A pump hangs on a flat bar that slides sideways in an open steel channel. Each channel needs two lips at its mouth to keep the bar in.

The channel is 140 high, 70 deep, 10 thick and 1,260 long. Measure from its middle height and its back face. The bar is 100 high, and behind each lip a plastic liner fills the space from 10 to 45 mm off the back face, 30 high against the flange. An arm 45 high leaves the bar through the mouth.

The liner has peg holes for M6 screws, 45 mm from middle height, at 0, ±310 and ±615 from mid-length. The pump's weight presses a lip forward with 19 kN. A cylinder bracket is welded to the front of some lips, up to 50 mm from middle height, so the face round it must be flat. One of these brackets ends 607 mm from mid-length. Outdoors; 160 a year.

The liner ends 45 mm off the back face and the mouth lies at 70, so the lip is 25 deep. At 30 high it covers the liner, and two lips leave a 60 mm mouth for the 45 mm arm. That is a flat bar, sawn to 1,260 mm in weldable S355.

The front edge next to the flange has an 8 mm bevel at 45°. A butt weld fills it over the full length and is ground flush, which leaves a flat face for the bracket's own weld. A raised weld would be in its way.

If only 200 mm of lip took the 19 kN, the shear on an 8 mm weld would be 12 MPa. Bending counts for far more. The bar presses between 30 and 50 mm from middle height, on average 20 mm from the flange, and only the weld keeps the lip from tipping forward: 19,000 × 20 / (200 × 8² / 6) = 178 MPa, with the weld's root in tension. That is about half the yield of S355, so the weld holds, but it must be fused to its full 8 mm. At 5 mm deep it would see 456 MPa and yield. Running the whole length closes the front of the joint to dirt.

Five M6 threads go right through. Screws from the front peg the liner and can be reached with the bar in place. One bracket ends only 8 mm from the axis of the screw at 615, and the screw's head takes 5 of them. A fillet weld on that end would run under the head, so the bracket's designer is asked to leave that end, 20 mm high, unwelded, and to size the welds on the other three edges for the cylinder's whole force. The edge at the mouth, 30 mm from middle height, is flush with the lip's and leaves no face for a fillet, so it needs a bevel and a butt weld. Sealant closes the bare end before painting, as water would otherwise creep in behind the bracket.

CAD program (CadQuery, mm):

```python
"""Channel lip. The origin is its centre, 57.5 off the channel's back face and 45 from middle height; +x points to the front, -y to the flange, and z runs along the channel."""

import cadquery as cq

CHANNEL_X = (-500, 760)
CHANNEL_LENGTH = CHANNEL_X[1] - CHANNEL_X[0]
LIP_DEPTH, LIP_HEIGHT, LIP_SCREWS = 25, 30, (-615, -310, 0, 310, 615)
LIP_BEVEL = 8  # 45 degrees, for the butt weld to the channel's flange, which fills it and is ground flush

lip = (
    cq.Workplane("XY")
    .box(LIP_DEPTH, LIP_HEIGHT, CHANNEL_LENGTH)
    .edges("|Z and >X and <Y")
    .chamfer(LIP_BEVEL)
)
screws = (
    cq.Workplane("YZ", origin=(-LIP_DEPTH / 2, 0, 0))
    .pushPoints([(0, z) for z in LIP_SCREWS])
    .circle(6 / 2)
    .extrude(LIP_DEPTH)
)

result = lip.cut(screws)
```
